On a robot's elbow, 18 bolt heads and two grease fittings sit in a round recess. They need a lid that fitters can take off for greasing.

- The hub is 300 mm across; its machined face is the datum. The recess is 230 mm wide and 14 mm deep.
- Six M6 threads for the lid lie on a 266 mm circle.
- The bolt heads stand on washers 24 mm wide, on a 180 mm circle, and rise 0.5 mm above the face.
- Twelve open 6.6 mm holes on a 245 mm circle must be covered too.
- A 60 mm flexible conduit passes outside and can rub on the lid. Nothing may catch it, and the lid may stand at most 20 mm above the face.
- Weld-shop dust and spatter; no working load.
- 800 lids a year.

The conduit decides the outside: no screw head may stand out and no edge may be sharp. The six screws sit in 11 mm counterbores, 7 mm deep, which leaves 4 mm of metal under each head. That needs a rim 11 mm thick, while the middle can be 8 mm, so a casting suits better than flat plate.

Sand-cast A356 keeps the lid light on a moving arm. It stands 17 mm above the face and slopes from the raised middle to the rim, whose edge is chamfered. The conduit can also rub on the mouths of the six counterbores, which would be sharp if left square, so each has a 0.5 mm chamfer.

Inside, the hollow reaches 9 mm above the face and is at least 206 mm wide, so it clears the bolt heads by 8.5 mm. A turned spigot, 229.9 mm across and 4 mm long, centres the lid in the recess. The 294 mm rim covers the twelve open holes. Paint finishes it.

The part in FreeCAD (millimetres):

```python
"""Elbow cover. The hub's machined face lies at z = -274, and the lid's outside points toward -z."""

import math
import FreeCAD as App
import Part
from FreeCAD import Vector

EDGE = 0.5  # chamfer at the mouth of a counterbore, where the conduit can rub
CLEAR = 6.6  # ISO 273, medium
SINK = 11


def polar(r, angle, centre=(0, 0)):
    return centre[0] + r * math.cos(math.radians(angle)), centre[1] + r * math.sin(math.radians(angle))


def circle_of(count, d, first=0):
    return [polar(d / 2, first + 360 * k / count) for k in range(count)]


def broken(points, edge=0.5):
    """A turned outline (d, z), running anticlockwise, with its square outside corners chamfered."""
    out, p = [], [Vector(d / 2, z, 0) for d, z in points]
    for a, b, c in zip(p[-1:] + p, p, p[1:] + p[:1]):
        u, v = (b - a).normalize(), (c - b).normalize()
        size = round(min(edge, 0.4 * (b - a).Length, 0.4 * (c - b).Length), 1)
        out += [b - u * size, b + v * size] if b.x > 0 and u.cross(v).z > 0.99 else [b]
    return [(round(2 * q.x, 3), round(q.y, 3)) for q in out]


def half_section(points):
    """The face of a turned outline (d, z)."""
    corners = [Vector(d / 2, 0, z) for d, z in points]
    return Part.Face(Part.makePolygon(corners + corners[:1]))


ELBOW_HUB_Y = (-274, -135)
ELBOW_RECESS = 230
ELBOW_COVER_BOLTS = circle_of(6, 266)  # M6 x 16
ELBOW_COVER = broken([(0, -291), (226, -291), (240, -285), (286, -285), (294, -281), (294, ELBOW_HUB_Y[0]), (ELBOW_RECESS - 0.1, ELBOW_HUB_Y[0]), (ELBOW_RECESS - 0.1, -270), (216, -270), (206, -283), (0, -283)])

mouth = -285
head = ELBOW_HUB_Y[0] - 4  # level under the screw heads

piece = half_section(ELBOW_COVER).revolve(Vector(0, 0, 0), Vector(0, 0, 1), 360)

tools = []
for x, y in ELBOW_COVER_BOLTS:
    # screw heads
    tools.append(Part.makeCone(SINK / 2 + EDGE, SINK / 2, EDGE, Vector(x, y, mouth)))
    tools.append(Part.makeCylinder(SINK / 2, head - mouth - EDGE, Vector(x, y, mouth + EDGE)))
    # screws
    tools.append(Part.makeCylinder(CLEAR / 2, ELBOW_HUB_Y[0] - head + 1, Vector(x, y, head)))

for tool in tools:
    piece = piece.cut(tool)

result = piece.removeSplitter()
Part.show(result)
```
